An adapter is pushed into a panel from the front and must stay there while its two screws are driven. Design the spring that holds it.

Measure lengths rearward from the back of the adapter's ears, which rest on the panel, and heights from the body's centre. The body is 9.4 mm wide and 25.7 mm high. Its top and bottom each have a pocket 7 mm wide, 9 mm long and 0.2 mm deep, centred at 5.1 mm. A groove 4.7 mm wide and 0.15 mm deep joins them round one side, with 0.9 mm corner radii. The spring goes on from that side.

The panel opening is 9.65 mm wide and 26.05 mm high, and the coated sheet 1.65 mm thick. Screw points behind it leave 28.8 mm of height. Expect 10 N of handling pull, indoors. Quantity: 36,000 a year.

A C-shaped band with a pad at each end fits the seat and needs no fastener. I choose hard 301 stainless strip, 0.15 mm thick, so the band, pressed home, lies flush in its groove and the pads sit below the body's surface. The quantity suits a progressive die.

Each pad is 6.5 × 8.8 mm. The 0.25 mm of play at each side lets it drop into the pocket after riding over the wall.

A tab, 3 mm wide and 6.5 mm long, is cut from each pad and bent out 8°. The tabs measure 27.4 mm over their tips, clear of the screws, and catch about 0.5 mm of sheet even with the body off centre. They end at 1.85 mm, 0.2 mm behind the panel. Folding one flush with the body moves it 0.84 mm: 1.5 × 190,000 × 0.15 × 0.84/6.4² = 880 MPa, which hard strip takes without set.

CAD program (OpenSCAD, mm):

```openscad
/*
Panel clip. A band with two pads; the tab of each pad points to the panel, toward -y.

y = 0 is the middle of the pads, 5.1 mm behind the back of the ears; z = 0 is the body's centre.
*/

$fn = 96;

BODY_W = 9.4;
BODY_H = 25.7;
POCKET_W = 7;
POCKET_L = 9;
POCKET_DEPTH = 0.2;
GROOVE_W = 4.7;
GROOVE_DEPTH = 0.15;
STRIP = 0.15;
CLIP_R = 0.9;
CLIP_PLAY = 0.1;
PAD_R = 0.4;
SNAP_PLAY = 0.25;  // a pad swings back as it rides over its pocket's wall, and needs this room to drop in
TAB_W = 3;
TAB_L = 6.5;
TAB_GAP = 0.4;
TAB_ROOT = 1.2;
TAB_ANGLE = 8;
SEAT_X = BODY_W / 2 - GROOVE_DEPTH;
SEAT_Z = BODY_H / 2 - POCKET_DEPTH;
BAND_W = GROOVE_W - 2 * CLIP_PLAY;
PAD_W = POCKET_W - 2 * SNAP_PLAY;
PAD_L = POCKET_L - 2 * CLIP_PLAY;

root = PAD_L / 2 - TAB_ROOT;
eps = 0.01;

// Block from just inside the pads' edge out to x, between -z and z, with its outer corners rounded.
module band_block(x, z, radius, width = BAND_W, overlap = eps) {
    start = PAD_W / 2 - overlap;
    step = 360 / $fn;

    rotate([90, 0, 0])
        linear_extrude(width, center = true)
            polygon([
                [start, -z],
                for (i = [-$fn / 4:0])
                    [x - radius + radius * cos(i * step), radius - z + radius * sin(i * step)],
                for (i = [0:$fn / 4])
                    [x - radius + radius * cos(i * step), z - radius + radius * sin(i * step)],
                [start, z]
            ]);
}

// Point [y, z] on the bend at the tab's root.
function on_bend(radius, angle) = [
    root - radius * sin(angle),
    SEAT_Z + STRIP + CLIP_R - radius * cos(angle)
];

module band() {
    difference() {
        band_block(SEAT_X + STRIP, SEAT_Z + STRIP, CLIP_R + STRIP);
        band_block(SEAT_X, SEAT_Z, CLIP_R, width = BAND_W + 2 * eps, overlap = 2 * eps);
    }
}

module window() {
    translate([-TAB_W / 2 - TAB_GAP, root - TAB_L - TAB_GAP])
        square([TAB_W + 2 * TAB_GAP, TAB_L + TAB_GAP]);
}

module tab() {
    bend_length = (CLIP_R + STRIP / 2) * TAB_ANGLE * PI / 180;
    straight = (TAB_L - bend_length) * [-cos(TAB_ANGLE), sin(TAB_ANGLE)];
    step = TAB_ANGLE / 4;

    rotate([90, 0, 90])
        linear_extrude(TAB_W, center = true)
            polygon([
                [root + eps, SEAT_Z],  // reaches into the pad
                for (i = [0:4]) on_bend(CLIP_R + STRIP, i * step),
                on_bend(CLIP_R + STRIP, TAB_ANGLE) + straight,
                on_bend(CLIP_R, TAB_ANGLE) + straight,
                for (i = [4:-1:0]) on_bend(CLIP_R, i * step),
                [root + eps, SEAT_Z + STRIP]
            ]);
}

module pad() {
    translate([0, 0, SEAT_Z])
        linear_extrude(STRIP)
            difference() {
                offset(r = PAD_R)
                    square([PAD_W - 2 * PAD_R, PAD_L - 2 * PAD_R], center = true);
                window();
            }
    tab();
}

union() {
    band();
    pad();
    mirror([0, 0, 1])
        pad();
}
```
